A hand screw closes the vise of a bench cut-off stand, and this is the fixed part it runs through. Datum: the middle of the block's footprint on the base.

- The screw is M10 x 1.5. Its axis runs front to rear, 13.5 mm above the seat.
- It pushes back on this part with 800 N while the work is clamped.
- The base offers a milled seat, 56 mm wide and 18 mm deep, which reaches 7.5 mm to the front of the datum and 10.5 mm to the rear. Two M6 threads lie in line with the datum, 17 mm to the left and right of the screw's axis. They are 10 mm deep.
- The screw's knob comes within 15 mm of the datum at the front.
- At the rear, the jaw's swivel runs against this part at full opening.
- Grit falls on it, and the screw is turned at every cut.
- Annual need: 20,000.

Tipping decides the fixing. 800 N at 13.5 mm makes 10.8 Nm, and the block can only tip over its edge, 7.5 mm from the screws. That pulls each M6 screw with 720 N, which is light work for it.

The block is 51 mm wide and 15 mm deep, so it stays within the seat and clear of the knob. The draft leaves 14.5 mm of that at the screw's height, so the M10 thread has just over nine and a half turns, ample for 800 N in aluminium. Round the thread it is a 10.5 mm radius barrel; to each side an ear, 12 mm high, takes a screw. The M6 heads are sunk in the ears on a 5.5 mm floor, so nothing stands up to catch work or hands.

I die-cast it in A380. A hollow in the underside, 5 mm deep, keeps the metal under the thread from being a lump. Then the screw's hole is drilled and tapped, and the block is powder coated with the thread masked.

The model, in CadQuery:

```python
"""Nut block."""

from math import acos, atan2, cos, hypot, sin
import cadquery as cq

DRAFT, CORE_DRAFT = 1, 2
SLOT_W = 6.6
SCREW_D = 10
SCREW_H = 13.5
BLOCK_W = 51
BLOCK_L = 15
BLOCK_R = 10.5
EAR_H = 12
EAR_X = 17
EAR_FLOOR = 5.5
BLOCK_HOLLOW = (17, 8, 5)

# The hollow corner between ear and barrel, and the straight flank tangent to both
corner_r = 0.8
corner_x, corner_z = BLOCK_R + 0.9, EAR_H + corner_r
drop = SCREW_H - corner_z
lean = acos((BLOCK_R + corner_r) / hypot(corner_x, drop)) - atan2(drop, corner_x)
foot_x, foot_z = corner_x - corner_r * cos(lean), corner_z - corner_r * sin(lean)
top_x, top_z = BLOCK_R * cos(lean), SCREW_H + BLOCK_R * sin(lean)

outline = (
    cq.Workplane("XZ")
    .moveTo(-BLOCK_W, 0)
    .lineTo(BLOCK_W, 0)
    .lineTo(BLOCK_W, EAR_H)
    .lineTo(corner_x, EAR_H)
    .tangentArcPoint((foot_x, foot_z), relative=False)
    .lineTo(top_x, top_z)
    .threePointArc((0, SCREW_H + BLOCK_R), (-top_x, top_z))
    .lineTo(-foot_x, foot_z)
    .tangentArcPoint((-corner_x, EAR_H), relative=False)
    .lineTo(-BLOCK_W, EAR_H)
    .close()
    .extrude(BLOCK_L, both=True)
)

block = (
    cq.Workplane("XY")
    .placeSketch(cq.Sketch().rect(BLOCK_W, BLOCK_L).vertices().fillet(1.5))
    .extrude(SCREW_H + BLOCK_R + 1, taper=DRAFT)
    .intersect(outline)
)

# cored from below
hollow = (
    cq.Workplane("XY")
    .placeSketch(cq.Sketch().rect(*BLOCK_HOLLOW[:2]).vertices().fillet(2))
    .extrude(BLOCK_HOLLOW[2], taper=3)
    .faces(">Z")
    .edges()
    .fillet(1)
)

ears = [(-EAR_X, 0), (EAR_X, 0)]
slots = (
    cq.Workplane("XY")
    .pushPoints(ears)
    .circle(SLOT_W / 2)
    .extrude(EAR_FLOOR, taper=-CORE_DRAFT)
)
head_recesses = (
    cq.Workplane("XY", origin=(0, 0, EAR_FLOOR))
    .pushPoints(ears)
    .circle(10.8 / 2)
    .extrude(EAR_H, taper=-CORE_DRAFT)
)

screw_hole = (
    cq.Workplane("XZ", origin=(0, 0, SCREW_H))
    .circle(SCREW_D / 2)
    .extrude(BLOCK_L, both=True)
)

result = block.cut(hollow).cut(head_recesses).cut(slots).cut(screw_hole)
```
